- Finger wheel for a lamp dimmer in a microscope's base. Its rim is worked through a slot in the side wall.
- Datum: the potentiometer's face and shaft axis.
- Shaft: 6 mm across, with a flat 1.5 mm from the axis, running from 1 to 5 mm off the face. The wheel can only go on endways.
- A fixed post ends 4.4 mm from the face, 8.5 mm off the axis, and must stop the wheel from working off.
- Slot: 30 mm wide, 4.6 mm high, centred 2.5 mm from the face. The wall's outer face is 14.6 mm from the axis.
- The shaft points down. Above the slot the base's edge juts out over the wall, to 16.8 mm from the axis; its underside is 1.5 mm above the potentiometer's face and 20 mm above the table.
- Turns through 280 degrees against 10 N mm.
- Indoors; wiped with 70% ethanol.
- 4,000 a year.

The rim has to reach a fingertip through the wall. At 34 mm diameter it stands 17 - 14.6 = 2.4 mm proud, and 10 N mm then needs only 0.6 N at the rim. Forty-eight notches, 0.5 mm deep, give grip. The base's edge, 2.5 mm above the wheel, juts out almost as far as the rim (17 - 16.8 = 0.2 mm), so the finger comes in under it, where the 20 mm down to the table leave it room.

The wheel is 3 mm thick. Placed 1 mm from the potentiometer's face, it sits wholly on the flat, has 0.8 mm of air above and below in the slot, and clears the post by 0.4 mm. It cannot slide off the shaft.

The round of the hole is 6.1 mm for a 6 mm shaft, and three ribs 0.3 mm wide along it reach in to 5.9 mm, so it grips by a press, and its flat carries the torque. No screw is needed. A plain 5.9 mm hole is too hard a press for ABS: it keeps the hole's edge stretched by up to 0.1 / 5.9 = 1.7%, and ABS held so is prone to crack where ethanol reaches it. The ribs crush by 0.05 mm each as the wheel goes on and spare the rest. One lies opposite the flat and presses it against the shaft's; the other two, a quarter turn to either side, centre the wheel.

I mould it in ABS. Notches, D-hole and ribs all run straight through, so a plain two-part mould forms everything and nothing is machined afterwards.

The part in build123d (millimetres):

```python
"""Dimmer wheel. z = 0 is its face toward the potentiometer, 1 mm off the potentiometer's own face; +z runs toward the shaft's end."""

from build123d import *

CUT = Mode.SUBTRACT
WHEEL_D = 34
WHEEL_T = 3
POT_SHAFT = 6
POT_FLAT = 1.5
RIB_W = 0.3


def keyed_hole(d, flat, z0, z1):
    """A hole with a flat on its +x side."""
    with BuildSketch(Plane.XY.offset(z0)) as hole:
        Circle(d / 2)
        split(bisect_by=Plane.YZ.offset(flat), keep=Keep.BOTTOM)
    extrude(hole.sketch, z1 - z0, mode=CUT)


with BuildPart() as wheel:
    with BuildSketch():
        Circle(WHEEL_D / 2)
        with PolarLocations(WHEEL_D / 2 + 0.2, 48):
            Circle(0.7, mode=CUT)
    extrude(amount=WHEEL_T)
    keyed_hole(POT_SHAFT + 0.1, POT_FLAT, 0, WHEEL_T)
    with PolarLocations(POT_SHAFT / 2 - 0.05, 3, 90, 270):  # crush ribs, at 90, 180 and 270 degrees from the flat
        Box(0.5, RIB_W, WHEEL_T, align=(Align.MIN, Align.CENTER, Align.MIN))

result = wheel.part
```
